Under a rover's tail hangs a flat power bank, 54 mm wide, 5 mm thick and 45 g, and this piece holds up its rear end and stops it sliding backwards. Take the centre line and the underside of the base plate as datum, with y backwards from the front edge of the rover's computer. The bank's rear edge is at y 89.6, and its lower face there is 11.4 mm below the base; foam above it presses it down. The base has M3 clearance holes at x ±34.2, y 86.7, and ends at y 91.5. In the bank's rear end, a charging socket at x 11.6 to 18.4 and a button at x -18 to -12 must stay within reach. It has to come off with a screwdriver. Volume is 2,000 a year.

The load is under 1 N plus the foam's push, so a thin strip is enough. The clip is laser-cut from 1.2 mm ABS sheet and bent hot over a form, which avoids a mould.

It forms a saddle 54.4 mm wide inside, 0.2 mm a side over the bank, with its floor 11.4 mm below the base. An ear on each side turns out flat against the base and takes an M3 screw in a 3.4 mm hole. The strip is about 8 mm wide under the bank and 10.9 mm at the ears, where it needs material round the holes.

A tab bends up from the floor behind the bank as its rear stop. It is 18 mm wide, so it ends at x ±9 and leaves both socket and button open. It rises 4.5 mm and stays 0.7 mm inside the base's rear edge. All bends have a 1.5 mm inside radius.

The part in build123d (millimetres):

```python
"""Battery clip. A saddle under the bank's rear end, with an ear at each tail screw and a tab behind the bank.

x and y are the brief's; z = 0 is the top of the deck that lies on the base plate, 6 mm above the plate's underside.
"""

import math
from build123d import *

SHEET = 3.0
M3_CLEAR = 3.4
TAIL_HOLE = (34.2, 86.7)
BANK = (54.0, 85.0, 5.0)
BANK_EDGE = 1.5
BANK_Y = 5.0
BANK_SLOPE = 4.5  # degrees, down to the rear; its front end lies against the base
CLIP_T, CLIP_R, CLIP_PLAY = 1.2, 1.5, 0.2
CLIP_FRONT, CLIP_EAR, CLIP_TAB = 80.0, 4.2, (18.0, 4.5)  # the clip spans the bank's rear end, and its tab is the rear stop


def both_halves(half):
    return half + [(-x, y, r) for x, y, r in reversed(half) if x]


def rounded(corners):
    """A sketch through corners (x, y, radius)."""
    with BuildSketch(mode=Mode.PRIVATE) as outline:
        Polygon(*[(x, y) for x, y, _ in corners], align=None)
        for x, y, radius in corners:
            if radius:
                fillet(outline.vertices().sort_by_distance((x, y, 0))[0], radius)
    return outline.sketch


TAIL_HOLES = [(s * TAIL_HOLE[0], TAIL_HOLE[1]) for s in (1, -1)]


def on_bank(along, down):
    """y and z of a point of the power bank, from its upper front edge."""
    spot = (BANK_PLACE * Pos(0, along, -down)).position
    return spot.Y, spot.Z


BANK_PLACE = Pos(0, BANK_Y, -2 * SHEET) * Rot(-BANK_SLOPE, 0, 0) * Pos(0, 0, BANK_EDGE * math.sin(math.radians(BANK_SLOPE)))
CLIP_SIDE, CLIP_BACK, CLIP_FLOOR = BANK[0] / 2 + CLIP_PLAY, on_bank(BANK[1], BANK_EDGE)[0], on_bank(BANK[1] - BANK_EDGE, BANK[2])[1]
CLIP_END = [(CLIP_SIDE + CLIP_T + CLIP_R, CLIP_BACK - CLIP_R, 0), (TAIL_HOLE[0] - CLIP_EAR / 2, TAIL_HOLE[1] + CLIP_EAR, 3),
            (TAIL_HOLE[0] + CLIP_EAR, TAIL_HOLE[1] + CLIP_EAR, 3), (TAIL_HOLE[0] + CLIP_EAR, CLIP_FRONT, 3)]

t, r, top, tip = CLIP_T, CLIP_R, -2 * SHEET, TAIL_HOLE[0] + CLIP_EAR
inside, outside = [(CLIP_SIDE, CLIP_FLOOR, r), (CLIP_SIDE, top, r + t), (tip, top, 0)], [(tip, top - t, 0), (CLIP_SIDE + t, top - t, r), (CLIP_SIDE + t, CLIP_FLOOR - t, r + t)]
with BuildPart() as clip:
    with BuildSketch(Plane.XZ.offset(-CLIP_FRONT)):
        add(rounded(both_halves(inside + outside)[::-1]))
    extrude(amount=CLIP_FRONT - TAIL_HOLE[1] - CLIP_EAR)
    extrude(rounded(both_halves(CLIP_END[::-1])), 2 * CLIP_FLOOR, dir=(0, 0, 1), mode=Mode.INTERSECT)
    with BuildSketch(Plane.YZ):
        add(rounded([(CLIP_FRONT, CLIP_FLOOR, 0), (CLIP_FRONT, CLIP_FLOOR - t, 0), (CLIP_BACK + t, CLIP_FLOOR - t, r + t),
                     (CLIP_BACK + t, CLIP_FLOOR + CLIP_TAB[1], 0), (CLIP_BACK, CLIP_FLOOR + CLIP_TAB[1], 0), (CLIP_BACK, CLIP_FLOOR, r)]))
    extrude(amount=CLIP_TAB[0] / 2, both=True)
    with Locations(*TAIL_HOLES):
        Hole(M3_CLEAR / 2)

result = clip.part
```
